Shaft for a 200 W motor that drives a 101:1 strain-wave gear in a robot joint. Distances are from the gear end.
1. Gear cam: bore 17.022 over the first 3 mm, four M2 × 10 screws on a 13 mm circle, with 5.5 mm of each inside the cam.
2. Lip seal for 17 mm, 7 to 10 mm.
3. Front bearing 17 × 26 × 5, 11.5 to 16.5 mm; it takes the cam's thrust both ways.
4. Rotor, bore 17.04, bonded from 22.5 to 49 mm, then a bonded sleeve to 53 mm.
5. Rear bearing 15 × 24 × 5, from 53.5 mm.
6. Brake disc with a 12.56 mm square hole, 71 to 73.5 mm.
7. Encoder hub, bore 12.03, 76 to 83 mm, with a set screw.
8. A tube 8 mm across, which turns at 30 rpm at most, passes right through.
9. 3,030 rpm; 0.9 N m peak, with the gear's losses; in grease at the gear end. 1,000 a year.

Torque is no problem: 0.9 N m gives only a few MPa anywhere. Wear at the seal and the brake, and true running of the cam, decide. 42CrMo4 is turned, its square and flat are milled, and the journals are ground. That alone leaves it too soft: quenched and tempered it has some 30 HRC, and a lip seal at 2.7 m/s wants at least 45. So it is nitrided to about 600 HV, some 55 HRC, and 0.3 mm deep, after milling and before the journals are ground, with the M2 threads masked. Grinding then takes off 0.05 mm a side at most, so the seal still runs on the hard case.

The 9 mm bore clears the slow tube by 0.5 mm. The front journal is 17.012 mm, a light press in the bearing and a slip fit in the cam. The wall there is 4 mm thick, just enough for M2 threads with 1 mm on either side.

A 19.5 mm collar, 6 mm long, stops the front bearing on one face and the rotor on the other. Behind it the diameters only fall, from 17 to 15 to 12 mm, so rotor, sleeve, bearing, disc and hub all slide on from the rear.

The square is 12.5 mm across and cut from the 15 mm section, so its corners are round. The tail has a flat 0.4 mm deep for the set screw. Overall length is 82.5 mm.

CAD program (CadQuery, mm):

```python
"""Motor shaft 17. Its gear end lies at z = -46, and +Z runs to the encoder hub."""

import cadquery as cq

TAP_ROOM = 1  # thread beyond a screw's tip
LEAD_IN = 0.4
GEAR_INSET = 2
PLATE = 3.5
FRONT_BEARING, REAR_BEARING = (17, 26, 5), (15, 24, 5)  # 6803, 6802
JOURNAL_TIGHT = 0.012  # m5
WEB = 8
SHAFT_BORE, SHAFT_COLLAR, SHAFT_SQUARE, SHAFT_TAIL, SHAFT_FLAT = 9, 19.5, 12.5, 12, 0.4
SHAFT_INSET = 13.5  # from the gear's output face to the shaft's nose
CAM_CIRCLE = 13
CAM_SCREWS = 4
CAM_SCREW = 10
CAM_GRIP = 5.5
BRAKE_LENGTH = 14
RING_WIDTH = 1.5
HUB_FLANGE = 1
HUB_BODY = 4.5
AIR_GAP = 0.5
FAST_HUB_Z = BRAKE_LENGTH + AIR_GAP
HUB_LENGTH = RING_WIDTH + HUB_FLANGE + HUB_BODY

FRONT = 61.5  # from the origin to the joint's output end
GEAR_LENGTH = 26.5
STACK = 25
WINDING = 5

gear_z = GEAR_INSET - FRONT
gear_back = gear_z + GEAR_LENGTH
shoulder_z = gear_back + PLATE
stack_z = shoulder_z + 1 + WINDING
web_z = stack_z + STACK + WINDING + 1
deck_z = web_z + WEB
nose_z = gear_z + SHAFT_INSET

front, rear = ((bearing[0] + JOURNAL_TIGHT) / 2 for bearing in (FRONT_BEARING, REAR_BEARING))
seat, collar, tail, bore = FRONT_BEARING[0] / 2, SHAFT_COLLAR / 2, SHAFT_TAIL / 2, SHAFT_BORE / 2
hub = deck_z + FAST_HUB_Z
end = hub + HUB_LENGTH - AIR_GAP

profile = [
    # nose
    (bore, nose_z),
    (front - 0.5, nose_z),
    (front, nose_z + 0.5),
    (front, shoulder_z),
    (collar - 0.2, shoulder_z),
    (collar, shoulder_z + 0.2),
    # body
    (collar, stack_z),
    (seat, stack_z),
    (seat, web_z - 0.3),
    (seat - 0.3, web_z),
    (rear, web_z),
    (rear, hub - LEAD_IN),
    (rear - LEAD_IN, hub),
    (tail, hub),
    (tail, end - 0.3),
    (tail - 0.3, end),
    # bore
    (bore, end),
]

# 42CrMo4, quenched and tempered; nitrided to 600 HV, 0.3 deep, after milling, with the M2 threads masked; then the journals are ground
shaft = cq.Workplane("XZ").polyline(profile).close().revolve(360, (0, 0, 0), (0, 1, 0))

# the square that drives the brake disc
shaft = shaft.cut(
    cq.Workplane("XY", origin=(0, 0, deck_z + BRAKE_LENGTH / 2))
    .circle(SHAFT_COLLAR)
    .rect(SHAFT_SQUARE, SHAFT_SQUARE)
    .extrude(BRAKE_LENGTH)
)

# the flat for the encoder hub's set screw
shaft = shaft.cut(
    cq.Workplane("XY")
    .box(2, SHAFT_TAIL, HUB_LENGTH - AIR_GAP, centered=(False, True, False))
    .translate((SHAFT_FLAT - SHAFT_TAIL / 2 - 2, 0, hub))
)

shaft = shaft.cut(
    cq.Workplane("XY", origin=(0, 0, nose_z))
    .polarArray(CAM_CIRCLE / 2, 45, 360, CAM_SCREWS)
    .circle(2 / 2)
    .extrude(CAM_SCREW - CAM_GRIP + TAP_ROOM)
)

result = shaft
```
